This plate is a rover's load deck, open to rain, for 150 kg. From its centre (x across, y forward), welded edge beams 30 mm wide stand on it, 796 x 1,380 mm overall. Four bearers, 680 mm long, lie below at y ±212 and ±470, with M8 bolts at x ±250. M6 mast bolts pass at x ±383, y ±544 and ±616; M40 glands at (±150, 152). M4 screws hold a winch foot, 186 x 86 mm about (0, 52), two racks, 140 x 298 mm about (250, −35) and (−220, −35), and boxes by pairs along x: 288 mm apart at (−170, −340), 228 at (±225, 340), 208 at (200, −340), 268 at (205, −570), 138 at (−265, −590) and (−220, −35), 188 at (−60, −560), 128 at (−230, 590). Three a year.

Take the whole 1,500 N as spread over the middle bay, 424 mm between bearers. As a simple beam it sees 1,500 x 424 / 8 = 80 Nm. Over 680 mm of width a 4 mm plate is then stressed to 44 MPa, and a 3 mm one to 78 MPa. Aluminium 5052 falls to roughly 65 to 90 MPa yield beside a weld, so 4 mm it is.

That thickness also holds M4 threads with more than five turns. All thirty box, rack and winch screws go straight into the plate, with no nuts above the hull.

The plate is cut by laser, tapped, welded to the edge beams and powder coated with the threads masked. Plain clearance holes take the M8 and M6 bolts, and 40.5 mm holes the glands.

The edge beams would hold rain like a tray. Six 10 mm drains therefore lie along the two sides, 5 mm in from the beams.

The part in FreeCAD (millimetres):

```python
"""Deck plate."""

import FreeCAD as App
import Part
from FreeCAD import Vector

WHEELBASE = 1200
AXLE_Y = WHEELBASE / 2
BOTH = (1, -1)
CLEAR = {3: 3.4, 4: 4.5, 5: 5.5, 6: 6.6, 8: 9, 10: 11, 12: 13, 16: 17}
TUBE = 40
HULL_Y = 232
DECK_BOLT_X = 250
STEER_ARM = 130
BEARER_Y = (HULL_Y - TUBE / 2, AXLE_Y - STEER_ARM)
DECK_L, DECK_W, DECK_T = 1380, 796, 4
RIM_TUBE = 30
RIM_X = (DECK_W - RIM_TUBE) / 2
DECK_GLANDS = [(-150, 152), (150, 152)]
DECK_GLAND = (40, 53, 46)
DRAIN, DRAINS = 10, [(x * 358, y) for x in (1, -1) for y in (-650, 0, 650)]
MAST_FOOT_AT = (378, 580)
FOOT_BOLTS = 72
WINCH_POST_Y = 52
WINCH_FOOT_HOLES = (186, 86)
EAR = 12
# Case lengths
CASES = {
    "Converter 12 V": 150, "Computer": 300, "Camera computer": 240, "Payload supply": 220,
    "Inverter": 280, "Position receiver": 150, "Patch box": 200, "Charger": 140}
ON_DECK = {
    "Computer": [(-170, -340)], "Camera computer": [(-225, 340), (225, 340)], "Payload supply": [(200, -340)], "Inverter": [(205, -570)],
    "Position receiver": [(-265, -590)], "Patch box": [(-60, -560)], "Charger": [(-230, 590)], "Converter 12 V": [(-220, -35)]}
RACK = (200, 260, 205)
RACK_FOOT = 28
RACK_SCREW_X = 70
RACK_AT = [(250, -35), (-220, -35)]


def corners_of(across, along):
    return [(x * across / 2, y * along / 2) for x in BOTH for y in BOTH]


def holes(d, depth, *mouths):
    return [Part.makeCylinder(d / 2, depth, Vector(x, y, 0)) for x, y in mouths]


def rounded_plate(w, h, t, r=5):
    plate = Part.makeBox(w, h, t, Vector(-w / 2, -h / 2, 0))
    uprights = [e for e in plate.Edges if e.BoundBox.ZLength > t / 2]
    return plate.makeFillet(r, uprights)


def case_holes(name, at=(0, 0)):
    return [(at[0] + side * (CASES[name] - EAR) / 2, at[1]) for side in BOTH]


MAST_BOLTS = [(x * RIM_X, y * MAST_FOOT_AT[1] + end * FOOT_BOLTS / 2) for x in BOTH for y in BOTH for end in BOTH]
DECK_BOLTS = [(x * DECK_BOLT_X, end * y) for x in BOTH for end in BOTH for y in BEARER_Y]
RACK_SCREWS = corners_of(2 * RACK_SCREW_X, RACK[1] + 2 * RACK_FOOT - 18)
WINCH_SCREWS = [(x, WINCH_POST_Y + y) for x, y in corners_of(*WINCH_FOOT_HOLES)]

plate = rounded_plate(DECK_W, DECK_L, DECK_T, 2)
cutters = holes(CLEAR[8], DECK_T, *DECK_BOLTS)
cutters += holes(CLEAR[6], DECK_T, *MAST_BOLTS)
cutters += holes(DECK_GLAND[0] + 0.5, DECK_T, *DECK_GLANDS)
cutters += holes(DRAIN, DECK_T, *DRAINS)
cutters += holes(4, DECK_T, *[hole for name, spots in ON_DECK.items() for at in spots for hole in case_holes(name, at)])
cutters += holes(4, DECK_T, *WINCH_SCREWS, *[(at[0] + x, at[1] + y) for at in RACK_AT for x, y in RACK_SCREWS])

result = plate.cut(cutters)
Part.show(result)
```
